- Closes the back of a welded electronics cabinet and helps to carry its roof.
- Positions in mm from the cabinet's front left corner at the floor, x right, y back.
- The outer face is at y = 820 and may stand against the wall of the room, so nothing can pass through it.
- Base: rear flange face at y = 818, underside z = 15. Roof underside: z = 811.
- Left neighbour: a side wall whose inner face is x = 90 and which ends at y = 816.
- Right side: a service opening, outer face x = 381. Its removable panel ends at y = 798. An upright post stands in this corner.
- Loads: a share of a 250 N monitor on the roof, and 100 N from a leaning hand.
- Clean room, wiped with diluted isopropanol. 150 a year.

With the room's wall possibly touching it, this sheet has no openings. It only has to close the back and keep its upright edges straight.

I take 2 mm DC01, laser-cut, bent and powder coated after welding. It is 796 mm high, from the base's underside to the roof, and 291 mm wide outside.

Both upright edges fold forward 20 mm. A flat edge would buckle easily beside the service opening, where no side wall supports it. There the return and the corner post close into a box, and the return ends at y = 800, 2 mm clear of the panel.

The left return slips inside the side wall. Past the 4 mm outer radius of the bend, 16 mm of flat lap remains, enough for spot welds, and the lap lets the two sheets slide to fit before they are joined.

CAD program (OpenSCAD, mm):

```openscad
// Rear wall.

$fn = 96;

T = 2;  // thickness
R = 2;  // inner bend radius
WIDTH = 381;
DEPTH = 820;
HEIGHT = 813;
FLOOR_GAP = 15;
STEP_X = 88;
RIM = 20;
eps = 0.01;

// The area within the bent sheet: its outer face at inset 0, its inner face at inset T.
module outline(inset, front) {
    left = STEP_X + T;
    hull() {
        for (x = [left + R + T, WIDTH - R - T])
            translate([x, DEPTH - R - T])
                circle(r = R + T - inset);
        translate([left + inset, front])
            square([WIDTH - left - 2 * inset, 1]);
    }
}

// The section of the bent sheet, open to the front.
module section() {
    difference() {
        outline(0, DEPTH - RIM);
        outline(T, DEPTH - RIM - eps);
    }
}

// An upright sheet from the base's underside to the top.
translate([0, 0, FLOOR_GAP])
    linear_extrude(height = HEIGHT - T - FLOOR_GAP)
        section();
```
